A satellite antenna screws by hand onto a jack in the drone's roof. We need the ring under it, which seats a seal and keeps rain from the jack's hole. Heights count from the roof's outer face.

The jack has a 6.35 mm thread and comes up through the centre. Its nut, 8 mm across flats and 1.6 mm thick, clamps the ring. The antenna's base is a flat disc, 37 mm in diameter. It stops on the jack with its underside 3.3 mm above the roof, and it must stop there and not on your part, or the contact is poor. The jack bears on the roof's inside. The printed wall there is 3.2 mm thick, give or take 0.25 mm, and a thicker wall lowers the antenna by as much.

The seal is an O-ring, 28 mm bore and 2.5 mm cord, in soft silicone. Squeeze it by about a fifth. The roof is flat over a circle of 55 mm. The ring is bedded in sealant. 100 a year, outdoors.

Everything here is round and the seal's squeeze depends on only one depth of this part, so I turn it from 6061 bar in one chucking.

The well's floor lies 1.3 mm above the roof. With the antenna's base at 3.3 mm, the 2.5 mm cord is left 2.0 mm, which is the fifth asked for. As the roof's wall varies, it is left 1.75 to 2.25 mm, a squeeze of 30 to 10%. The well is 33 mm across, the O-ring's outside diameter, so its wall holds the ring in place. On the same floor the jack's nut would end at 2.9 mm, 0.4 mm clear of the antenna. With the thickest wall only 0.15 mm of that would be left, and a film of sealant under the flange can use it up. So the floor is sunk by 0.2 mm under the nut, over a circle of 14 mm; the nut ends at 2.7 mm, which leaves 0.35 mm with the thickest wall, and the O-ring's seat stays at 1.3 mm.

Outside the well a land stands at 2.8 mm, 0.5 mm short of the base, so that the antenna stops on its jack. With the thickest wall 0.25 mm of that is left. A land at 3 mm would leave only 0.05 mm there, and a film of sealant under the flange can use that up. The well's wall is 1.5 mm high, which still holds the O-ring. A rim at 3.5 mm surrounds the base with 0.5 mm of play and shields the gap from driven rain. From there the flange falls to a thin edge 54 mm across, which uses nearly all the flat roof for sealant. The centre hole is 6.5 mm.

CAD program (CadQuery, mm):

```python
"""Antenna flange."""

import cadquery as cq

SMA_HOLE = 6.5
FLANGE_D, FLANGE_LAND, FLANGE_WELL = 54, 2.8, 1.3  # the land stays 0.25 short of the antenna with the thickest wall
NUT_WELL_D, NUT_WELL = 14, 1.1  # the floor under the jack's nut, sunk to keep the nut clear of the antenna
SEAL_BORE, SEAL_CORD = 28, 2.5  # squeezed by a fifth, and by 10 to 30% as the printed wall varies
FLANGE_PROFILE = [(SMA_HOLE / 2, 0), (FLANGE_D / 2, 0), (FLANGE_D / 2, 1.2), (FLANGE_D / 2 - 0.5, 1.7), (21.5, 2.2), (20.2, 3.5), (19, 3.5),
                  (19, FLANGE_LAND), (SEAL_BORE / 2 + SEAL_CORD, FLANGE_LAND), (SEAL_BORE / 2 + SEAL_CORD, FLANGE_WELL),
                  (NUT_WELL_D / 2, FLANGE_WELL), (NUT_WELL_D / 2, NUT_WELL), (SMA_HOLE / 2, NUT_WELL)]

# A half section (radius, z) to revolve about z.
result = cq.Workplane("XZ").polyline(FLANGE_PROFILE).close().revolve(360, (0, 0), (0, 1))
```
